This is the body of a three-finger electric gripper, and it carries everything else. Heights count from the arm's face. Its neck slips over a 66.9 mm flange, 14 mm high, with four radial M4 screws at 75°, 165°, 255° and 345° and a 4 mm dowel at 148°, all 10 mm up. A 42.3 mm square motor hangs from a plate that bears at 62 mm and centres in a 32 mm bore. Three finger shafts lie across radii at 60°, 180° and 300°, 32 mm out and 82 mm up. Each runs in two flanged bearings, 16 mm outside and 5 mm wide, with inner faces 13.5 mm either side of the radius. Finger yokes 49 mm wide inside swing over them, on 20 mm hubs. Each outer link's bracket, 14 mm wide, seats 50.8 mm out, 70 mm up. A lid closes the top at 96 mm. Inside, a lead screw moves a nut along two rods, 18.5 mm out at 30° and 210°, and the nut's three racks turn a gear on each shaft. The wall passes an M8 connector at 210°, 11 mm up, a 2.5 mm light pipe at 300°, 20 mm up, and a key for hand release at 120°, 58.5 mm up. One finger may carry 40 N at 167 mm height. Indoors, IP40; 300 a year, and as light as possible.

A round neck has to become three arms that reach out to the finger shafts, so the outside flows from a 75 mm cylinder into three lobes 48 mm wide. That leaves the yokes 0.5 mm a side. At 300 a year a die doesn't pay, and I turn and mill it in one piece from 6061 bar.

Mass decides the inside. Under the motor plate's seat, stepped pockets follow the lobes and leave walls of about 2 mm. They widen upward to 50 mm out, behind a neck bore of only 33 mm radius, so they can't be milled from below: a 31 mm T-slot cutter on a 10 mm shank goes down through the 32 mm bore and out along the gear bays. The motor's 57 mm bore leaves 2 mm at the flutes between them. From above, bays 26.8 mm wide take the gears and leave 10.6 mm of metal each side, enough for a bearing and the recess outside it. Both seats of a shaft lie in line through the lobe, so they can be bored on one axis. Each bracket's foot sits in a shallow pocket, with a slot inward for its tang. Oval pockets sink the radial screws' heads into the neck.

CAD program (FreeCAD, mm):

```python
"""Housing."""

import math

import FreeCAD as App
import Part
from FreeCAD import Vector

LEAD_IN = 0.3  # on the mouths of the bearing seats
BEARING_FIT = 0.01  # seats are so much under their rings (N7); shoulders take the thrust, not the fit
CLEAR = {2.5: 2.9, 3: 3.4, 4: 4.5, 6: 6.6}  # clearance holes
FINGERS = (180, 300, 60)
FLUTES = (0, 120, 240)
ROOT_R, ROOT_Z = 32, 82
COUPLER, COUPLER_DROP = 35, 19.5
COUPLER_Z = -COUPLER * math.sin(math.radians(COUPLER_DROP))
HEEL_Z = ROOT_Z + COUPLER_Z
NECK_D, NECK_Z, SHOULDER_Z, RIM_Z = 75, 14, 51, 96
LOBE_R, LOBE_W, LOBE_CORNER = 52, 48, 4.5
FLUTE_R, FLUTE_BLEND = 30.5, 5
CROWN_R = 6  # lets the outer link pass when the finger is closed
TULIP_SECTIONS = 9
OVAL_L, OVAL_W, OVAL_FLOOR, OVAL_Z = 12, 8.5, 35.1, 10
OVALS = (75, 165, 255, 345)
PORT_AT, PORT_Z, PORT_HOLE, PORT_SPOT, PORT_SEAT = 210, 11, 8.2, 13, 36.8
LAMP_AT, LAMP_Z, LAMP_D = 300, 20, 2.5
PIPE_GLUE = 0.05
LUG_POCKET_W, LUG_POCKET_H, LUG_POCKET_Z, LUG_SEAT = 17.4, 20, 71.5, 50.8
LUG_CORNER = 1.7  # the pocket's corners keep the cutter's radius
BASE_BORE, BASE_H = 67, 14
NECK_BORE, MOTOR_BORE, TAPER_Z, DECK_Z, PILOT_D = 65.6, 57, (24, 44), 62, 32
HOLLOW_W, HOLLOW_CORNER = 44.2, 15.6
HOLLOWS = ((24, 28, 36.5), (28, 32, 39.5), (32, 36, 42), (36, 40, 44.5), (40, 44, 47), (44, 48, 49), (48, DECK_Z, 50))  # from z, to z, reach
UNDERCUT_R, UNDERCUT_W, UNDERCUT_CORNER, UNDERCUT_Z = 28.3, 42.2, 12.1, 70.2  # a round-ended room under the bearing walls
BAY_W, BAY_END, BAY_CORNER, LEDGE_R = 26.8, 49, 5, 40.5
THROAT_W, THROAT_R = 24.6, 18  # each bay narrows there, and leaves lands for the motor plate's boss
TANG_SLOT_W, TANG_SLOT_H, LUG_SCREW_R = 13.4, 6.1, 45.2
LID_SCREW_R, LID_TAP = 19.3, 7
PLATE_SCREW_R, PLATE_SCREW_SEAT, WELL_L, WELL_W = 25.3, 72, 17.2, 6.6  # a well for each of the motor plate's screws
CORNER_HOLE_R, CORNER_HOLE_Y, CORNER_HOLE_D, CORNER_HOLE_Z = 46.5, 18.3, 6.5, 65  # lightening holes
PORT_FLAT_W, PORT_FLAT_Z, PORT_FLAT_CORNER = 17.5, 17, 3.3
RELEASE_AT, RELEASE_Z, RELEASE_HOLE = FLUTES[1], 58.5, 6
RELEASE_ASIDE = 5.3
LID_T = 2.5
TOP_Z = RIM_Z + LID_T
TANG_H = 6
LEDGE_Z = HEEL_Z - TANG_H / 2
ROOT_BEARING = (8, 16, 5, 10.6, 11)  # F688: bore, outside, width, inner ring, shield
ROOT_FLANGE_T = 1.1
ROOT_SEAT_Y = 13.5
ROOT_SEAT_D = ROOT_BEARING[1] - BEARING_FIT
SQUARE_FROM = ROOT_SEAT_Y + ROOT_BEARING[2]
RECESS_Y = SQUARE_FROM - ROOT_FLANGE_T
HUB_RECESS = 20.4
PLATE_DOWEL_D = 3
DOWEL_FIT = 0.02
RODS = (210, 30)
ROD_R = 18.5
ROD_ROOM = 11
BASE_KEY_POST = 90
BASE_KEY_ASIDE = 17
BASE_KEY_D = 4
BASE_KEYWAY_R = 36.2
BASE_KEYWAY_Z = 12.4
BASE_KEYWAY_CORNER = 1.6
BASE_KEY_AT = OVALS[0] + BASE_KEY_POST - BASE_KEY_ASIDE
UP = Vector(0, 0, 1)
DOWN = Vector(0, 0, -1)


def polar(r, azimuth, z=0):
    return Vector(r * math.cos(math.radians(azimuth)), r * math.sin(math.radians(azimuth)), z)


def beside(azimuth, r, across, z=0):
    """A point that lies to the left of a radius."""
    return polar(r, azimuth, z) + polar(across, azimuth + 90)


def radial(shape, azimuth, r, z):
    """Puts a shape on the body's side: its z points outward and its y up."""
    turn = App.Rotation(polar(1, azimuth + 90), UP, polar(1, azimuth), "ZXY")
    return shape.transformed(App.Placement(polar(r, azimuth, z), turn).toMatrix())


def radial_hole(diameter, azimuth, r, z, depth):
    """A cylinder that runs outward from radius r."""
    return Part.makeCylinder(diameter / 2, depth, polar(r, azimuth, z), polar(1, azimuth))


def around(shape, azimuths):
    """Copies of a shape, turned about the body's axis."""
    return [shape.rotated(Vector(0, 0, 0), UP, azimuth) for azimuth in azimuths]


def rounded_box(corner_point, length, width, height, radius):
    """A box with round upright edges."""
    box = Part.makeBox(length, width, height, corner_point)
    return box.makeFillet(radius, [e for e in box.Edges if e.BoundBox.ZLength > height / 2])


def slot(length, width, height):
    """A round-ended block along x, centred on the origin."""
    r = width / 2
    a = length / 2 - r
    wire = Part.Wire([
        Part.LineSegment(Vector(-a, -r, 0), Vector(a, -r, 0)).toShape(),
        Part.Arc(Vector(a, -r, 0), Vector(a + r, 0, 0), Vector(a, r, 0)).toShape(),
        Part.LineSegment(Vector(a, r, 0), Vector(-a, r, 0)).toShape(),
        Part.Arc(Vector(-a, r, 0), Vector(-a - r, 0, 0), Vector(-a, -r, 0)).toShape(),
    ])
    return Part.Face(wire).extrude(Vector(0, 0, height))


def cross_slot(length, width, height, r, z):
    """A slot that lies across the x axis at radius r."""
    return slot(length, width, height).rotated(Vector(0, 0, 0), UP, 90).translated(Vector(r, 0, z))


PLATE_SCREWS = [beside(azimuth, PLATE_SCREW_R, RELEASE_ASIDE if azimuth == RELEASE_AT else 0, RIM_Z) for azimuth in FLUTES]
PLATE_DOWEL = beside(RELEASE_AT, PLATE_SCREW_R, -RELEASE_ASIDE, RIM_Z)


def trefoil():
    """The edges of the body's outline at the shoulders: three lobes with a flute between each two."""
    flute_half = math.sqrt(3) * FLUTE_R - LOBE_W
    corners = []
    for azimuth in FLUTES:
        corners += [
            (beside(azimuth, FLUTE_R, -flute_half), FLUTE_BLEND),
            (beside(azimuth, FLUTE_R, flute_half), FLUTE_BLEND),
            (beside(azimuth + 60, LOBE_R, -LOBE_W / 2), LOBE_CORNER),
            (beside(azimuth + 60, LOBE_R, LOBE_W / 2), LOBE_CORNER),
        ]
    count = len(corners)
    rounds = []
    for i, (point, radius) in enumerate(corners):
        back = (corners[i - 1][0] - point).normalize()
        ahead = (corners[(i + 1) % count][0] - point).normalize()
        half = back.getAngle(ahead) / 2
        reach = radius / math.tan(half)
        middle = (back + ahead).normalize() * (radius / math.sin(half) - radius)
        rounds.append((point + back * reach, point + middle, point + ahead * reach))
    edges = []
    for i in range(count):
        following = rounds[(i + 1) % count]
        edges.append(Part.LineSegment(rounds[i][2], following[0]).toShape())
        edges.append(Part.Arc(*following).toShape())
    return edges


def tulip_section(z):
    """The outline at height z, on its way from the round neck to the trefoil."""
    t = (z - NECK_Z) / (SHOULDER_Z - NECK_Z)
    share = t * t * (3 - 2 * t)
    edges = trefoil()
    total = sum(edge.Length for edge in edges)
    run, arcs = -edges[0].Length / 2, []
    for edge in edges:
        first, last = edge.ParameterRange
        points = [edge.valueAt(first + f * (last - first)) for f in (0, 0.5, 1)]
        on_neck = [polar(NECK_D / 2, 360 * (run + f * edge.Length) / total) for f in (0, 0.5, 1)]
        a, b, c = [q + (p - q) * share + Vector(0, 0, z) for p, q in zip(points, on_neck)]
        if share == 1 and isinstance(edge.Curve, Part.Line):
            arcs.append(Part.LineSegment(a, c).toShape())
        else:
            arcs.append(Part.Arc(a, b, c).toShape())
        run += edge.Length
    return Part.Wire(arcs)


def crown_waste():
    """What the crown takes off the end of the lobe along +x."""
    corner = Vector(LOBE_R - CROWN_R, -LOBE_W, TOP_Z - CROWN_R)
    block = Part.makeBox(2 * CROWN_R, 2 * LOBE_W, 2 * CROWN_R, corner)
    return block.cut(Part.makeCylinder(CROWN_R, 2 * LOBE_W, corner, Vector(0, 1, 0)))


def housing_skin():
    levels = [NECK_Z + (SHOULDER_Z - NECK_Z) * k / (TULIP_SECTIONS - 1) for k in range(TULIP_SECTIONS)]
    sections = [tulip_section(z) for z in levels]
    tulip = Part.makeLoft(sections, True, False, False, 8)
    neck = Part.Face(sections[0]).extrude(Vector(0, 0, -NECK_Z))
    lobes = Part.Face(sections[-1]).extrude(Vector(0, 0, RIM_Z - SHOULDER_Z))
    skin = tulip.multiFuse([neck, lobes]).removeSplitter()
    return skin.cut(around(crown_waste(), FINGERS))


def bays(end, z):
    """The room for the pinions, the nut's arms and its guide, from z upward."""
    bay = rounded_box(Vector(THROAT_R, -BAY_W / 2, z), end - THROAT_R, BAY_W, RIM_Z, BAY_CORNER)
    throat = Part.makeBox(THROAT_R + BAY_CORNER, THROAT_W, RIM_Z, Vector(0, -THROAT_W / 2, z))
    pilot = Part.makeCylinder(PILOT_D / 2, RIM_Z, Vector(0, 0, z))
    rods = slot(2 * ROD_R + ROD_ROOM, ROD_ROOM, RIM_Z).translated(Vector(0, 0, z))
    return around(bay, FINGERS) + around(throat, FINGERS) + [pilot] + around(rods, RODS[:1])


NECK_PROFILE = [(0, 0), (BASE_BORE / 2 + 0.5, 0), (BASE_BORE / 2, 0.5), (BASE_BORE / 2, BASE_H), (NECK_BORE / 2, BASE_H), (NECK_BORE / 2, TAPER_Z[0]),
                (MOTOR_BORE / 2, TAPER_Z[1]), (MOTOR_BORE / 2, DECK_Z), (PILOT_D / 2 + 0.5, DECK_Z), (PILOT_D / 2, DECK_Z + 0.5), (0, DECK_Z + 0.5)]


def port_flat():
    flat = rounded_box(Vector(BASE_BORE / 2 - 10, -PORT_FLAT_W / 2, 0), 10, PORT_FLAT_W, PORT_FLAT_Z, PORT_FLAT_CORNER)
    return flat.rotated(Vector(0, 0, 0), UP, PORT_AT)


def base_keyway():
    width = BASE_KEY_D + DOWEL_FIT
    keyway = rounded_box(Vector(BASE_KEYWAY_R - 2 * BASE_KEY_D, -width / 2, 0), 2 * BASE_KEY_D, width, BASE_KEYWAY_Z, BASE_KEYWAY_CORNER)
    return keyway.rotated(Vector(0, 0, 0), UP, BASE_KEY_AT)


housing = housing_skin()

# Motor room, and the hollows under the lobes
profile = [Vector(x, 0, z) for x, z in NECK_PROFILE]
motor_room = Part.Face(Part.makePolygon(profile + profile[:1])).revolve(Vector(0, 0, 0), UP, 360)
housing = housing.cut(motor_room)
for low, high, reach in HOLLOWS:
    hollow = rounded_box(Vector(0, -HOLLOW_W / 2, low), reach, HOLLOW_W, high - low, HOLLOW_CORNER)
    housing = housing.cut(around(hollow, FINGERS))
undercut = cross_slot(UNDERCUT_W, 2 * UNDERCUT_CORNER, UNDERCUT_Z - DECK_Z, UNDERCUT_R, DECK_Z)
housing = housing.cut(around(undercut, FINGERS))

# Gear bays, with a ledge for each lug
housing = housing.cut(bays(LEDGE_R, DECK_Z))
housing = housing.cut(bays(BAY_END, LEDGE_Z))

holes = [Part.makeCylinder(3 / 2, LID_TAP, polar(LID_SCREW_R, azimuth, RIM_Z), DOWN) for azimuth in FLUTES]
holes += [Part.makeCylinder(CLEAR[3] / 2, RIM_Z - DECK_Z + 1, point, DOWN) for point in PLATE_SCREWS]
holes.append(Part.makeCylinder((PLATE_DOWEL_D + DOWEL_FIT) / 2, RIM_Z - DECK_Z + 1, PLATE_DOWEL, DOWN))
for finger in FINGERS:
    for y in (CORNER_HOLE_Y, -CORNER_HOLE_Y):
        holes.append(Part.makeCylinder(CORNER_HOLE_D / 2, RIM_Z - CORNER_HOLE_Z, beside(finger, CORNER_HOLE_R, y, RIM_Z), DOWN))
housing = housing.cut(holes)
well = cross_slot(WELL_L, WELL_W, RIM_Z, PLATE_SCREW_R, PLATE_SCREW_SEAT)
housing = housing.cut(around(well, FLUTES))
housing = housing.cut([Part.makeCylinder(3 / 2, LEDGE_Z - DECK_Z + 2, polar(LUG_SCREW_R, finger, DECK_Z - 1)) for finger in FINGERS])

for finger in FINGERS:
    # Bearing seats and hub recesses, in line through the lobe
    for side in (-1, 1):
        mouth = beside(finger, ROOT_R, side * RECESS_Y, ROOT_Z)
        outward = polar(side, finger + 90)
        inward = polar(-side, finger + 90)
        housing = housing.cut(Part.makeCylinder(ROOT_SEAT_D / 2, RECESS_Y, mouth, inward))
        housing = housing.cut(Part.makeCone(ROOT_SEAT_D / 2 + LEAD_IN, ROOT_SEAT_D / 2 - LEAD_IN, 2 * LEAD_IN, mouth, inward))
        housing = housing.cut(Part.makeCylinder(HUB_RECESS / 2, LOBE_W / 4, mouth, outward))
    # Pocket for the lug's foot and slot for its tang
    pocket = rounded_box(Vector(-LUG_POCKET_W / 2, -LUG_POCKET_H / 2, 0), LUG_POCKET_W, LUG_POCKET_H, LOBE_R - LUG_SEAT, LUG_CORNER)
    housing = housing.cut(radial(pocket, finger, LUG_SEAT, LUG_POCKET_Z))
    tang_slot = rounded_box(Vector(-TANG_SLOT_W / 2, 0, 0), TANG_SLOT_W, TANG_SLOT_H, LUG_SEAT - BAY_END + 1, LUG_CORNER)
    housing = housing.cut(radial(tang_slot, finger, BAY_END - 1, LEDGE_Z))

# Oval pockets for the base's screws
for azimuth in OVALS:
    housing = housing.cut(radial(slot(OVAL_L, OVAL_W, 5), azimuth, OVAL_FLOOR, OVAL_Z))
    housing = housing.cut(radial_hole(CLEAR[4], azimuth, OVAL_FLOOR - 5, OVAL_Z, 10))

# Connector: hole, spot face for its nut, and a flat inside for its flange
housing = housing.cut(radial_hole(PORT_HOLE, PORT_AT, PORT_SEAT - 6, PORT_Z, 12))
housing = housing.cut(radial_hole(PORT_SPOT, PORT_AT, PORT_SEAT, PORT_Z, 5))
housing = housing.cut(port_flat())
housing = housing.cut(radial_hole(LAMP_D + PIPE_GLUE, LAMP_AT, NECK_D / 2 - 7, LAMP_Z, 14))

# Keyway for the base's dowel, and the hand release's hole
housing = housing.cut(base_keyway())
housing = housing.cut(radial_hole(RELEASE_HOLE, RELEASE_AT, FLUTE_R - 4, RELEASE_Z, 8))

result = housing.removeSplitter()
Part.show(result)
```
